Design the nut that holds a propeller on a drone motor. It is for the rotors that turn anticlockwise seen from above, two on each craft, so 2,000 a year.

With the propeller's hub top as datum, the M5 × 0.8 shaft end stands 5 mm above it. The hub is glass-filled nylon with a flat top 11.8 mm across and a 5.1 mm bore. Thrust pulls the propeller up against the nut with 5 N, and the motor's peak torque is 0.077 N m, carried by friction alone. It must not work loose. Pilots change propellers on the grass with a simple hand tool. Mass on the rotor should stay low.

Drag on an anticlockwise propeller pushes it clockwise on its shaft, so a right-hand thread tightens in use. The nut is turned from 6061, which is light and runs true because thread, seat and cone share one axis.

Its 10 mm seat stays on the hub's flat. With friction of 0.2 at both faces of the hub, 0.077 N m needs only about 50 N of clamping. The thread is 5.8 mm deep, so the 5 mm shaft end cannot bottom before the nut grips.

Above a short stepped rim the nut narrows to a rounded tip, 11.2 mm high. Flats for a spanner would add metal, so a 1.5 mm cross hole takes a tommy bar instead. It is 8.6 mm up, which leaves 0.85 mm of solid metal above the bore, provided that the bore ends flat at 7 mm as drawn. An ordinary 118° drill would not do: its point runs 1.26 mm further and would break 0.4 mm into the cross hole. The bore must be finished with a flat-ended drill.

The model, in build123d:

```python
"""Cone nut RH."""

from build123d import *

STUD_D = 5
NUT_D, NUT_H, NUT_SKIRT, NUT_STEP, NUT_TIP = 10, 11.2, 1.4, 0.4, (1.4, 10.4)
NUT_CORE, NUT_THREAD, NUT_DRILLED, NUT_CROSS_Z, NUT_CROSS_D = 4.2, 5.8, 7, 8.6, 1.5


def nut_profile():
    """The cone's outline as (radius, height), from its base to its tip."""
    with BuildLine(mode=Mode.PRIVATE) as line:
        rim = Polyline((NUT_D / 2, 0), (NUT_D / 2, NUT_SKIRT), (NUT_D / 2 - NUT_STEP, NUT_SKIRT + NUT_STEP))
        TangentArc(rim @ 1, NUT_TIP, tangent=(-0.18, 1))
        TangentArc((0, NUT_H), NUT_TIP, tangent=(1, 0))
    return line.edges()


outline = nut_profile()
with BuildPart() as nut:
    with BuildSketch(Plane.XZ):
        with BuildLine():
            add(outline)
            Polyline((0, NUT_H), (0, NUT_DRILLED), (NUT_CORE / 2, NUT_DRILLED), (NUT_CORE / 2, NUT_THREAD), (STUD_D / 2, NUT_THREAD), (STUD_D / 2, 0), (NUT_D / 2, 0))
        make_face()
    revolve(axis=Axis.Z)
    with Locations(Location((0, 0, NUT_CROSS_Z), (90, 0, 0))):
        Cylinder(NUT_CROSS_D / 2, NUT_D, mode=Mode.SUBTRACT)  # for a tommy bar

result = nut.part
```
